Close the engine side of the rear ball bearing (90 x 190 x 43 mm) in a 1500 rpm alternator, so that its grease stays in and its outer ring, which must be free to slide, can move no more than 1.5 mm toward the engine. Measured from the bearing's front face toward the engine, the bracket's flat face lies at 4 mm, round a 190 mm bore with a 2 mm chamfer at its mouth; four M8 bolts on a 224 mm circle come through the bracket and stand 9 mm out of that face; the shaft is 110.08 mm in diameter; the rotating exciter winding begins at 28 mm and the fixed one, 268 mm inside, at 20 mm, and both need 10 mm of clearance. The crankshaft locates the rotor, so there is no steady thrust; 150 are needed a year.

The cap has to be both a stop and a grease cover in a narrow space. I turn it from a laser-cut ring of C45.

A spigot 2.5 mm long enters the bracket's bore and ends 4 − 2.5 = 1.5 mm short of the outer ring, which is the float asked for. It is 189.9 mm in diameter, and its last 0.5 mm, past the chamfer, centres the cap. A 170 mm recess leaves a stop 10 mm wide that meets only the outer ring.

The flange is 10 mm thick and tapped M8, so the bolts' 9 mm all engage and no nuts stand beside the windings. It keeps 28 − 1.5 − 12.5 = 14 mm from the rotating winding. At 250 mm across it has 9 mm of steel outside the threads and still ends within the fixed winding's bore.

The 111 mm bore clears the shaft by 0.46 mm a side: close enough to hold grease, without rubbing.

The part in build123d (millimetres):

```python
"""Bearing cap. It keeps the grease in; x = 0 is the end of its spigot."""

import math
from build123d import *

SPIGOT_PLAY = 0.1
EXCITER_SEAT = 110
BEARING = (90, 190, 43)
CAP_SPIGOT = 2.5
CAP_T = 10
CAP_CIRCLE = 224
CAP_D, CAP_BORE, CAP_RECESS = CAP_CIRCLE + 26, EXCITER_SEAT + 1, BEARING[1] - 20
X = Vector(1, 0, 0)
CUT = Mode.SUBTRACT


def polar(radius, degrees):
    return radius * math.cos(math.radians(degrees)), radius * math.sin(math.radians(degrees))


def bolt_circle(x, circle, count, start=0):
    """Points on a circle about the x axis."""
    return [(x, *polar(circle / 2, start + k * 360 / count)) for k in range(count)]


def bosses(places, way, diameter, length, mode=Mode.ADD):
    add([Solid.make_cylinder(diameter / 2, length, Plane(tuple(at), z_dir=way)) for at in places], mode=mode)


def drill(places, way, diameter, depth):
    bosses(places, way, diameter, depth, CUT)


def outline(points, radius=0):
    """A closed outline. A point's third number rounds that corner; radius rounds them all."""
    with BuildSketch() as sketch:
        with BuildLine():
            Polyline(*(point[:2] for point in points), close=True)
        make_face()
        if radius:
            fillet(sketch.vertices(), radius)
        for u, v, corner in (point for point in points if len(point) == 3):
            fillet(sketch.vertices().sort_by_distance((u, v))[0], corner)
    return sketch.sketch


def turned(profile, centre=(0, 0), radius=0, mode=Mode.ADD):
    """Revolves (x, radius) points about a line along x through (y, z)."""
    revolve(Pos(0, *centre) * outline(profile, radius), Axis((0, *centre), X), mode=mode)


def ring(span, outside, inside, mode=Mode.ADD):
    turned([(span[0], inside / 2), (span[0], outside / 2), (span[1], outside / 2), (span[1], inside / 2)], mode=mode)


with BuildPart() as cap:
    ring((-CAP_SPIGOT - CAP_T, -CAP_SPIGOT), CAP_D, CAP_BORE)
    ring((-CAP_SPIGOT, 0), BEARING[1] - SPIGOT_PLAY, CAP_RECESS)
    drill(bolt_circle(-CAP_SPIGOT, CAP_CIRCLE, 4, 45), -X, 8, CAP_T)

result = cap.part
```
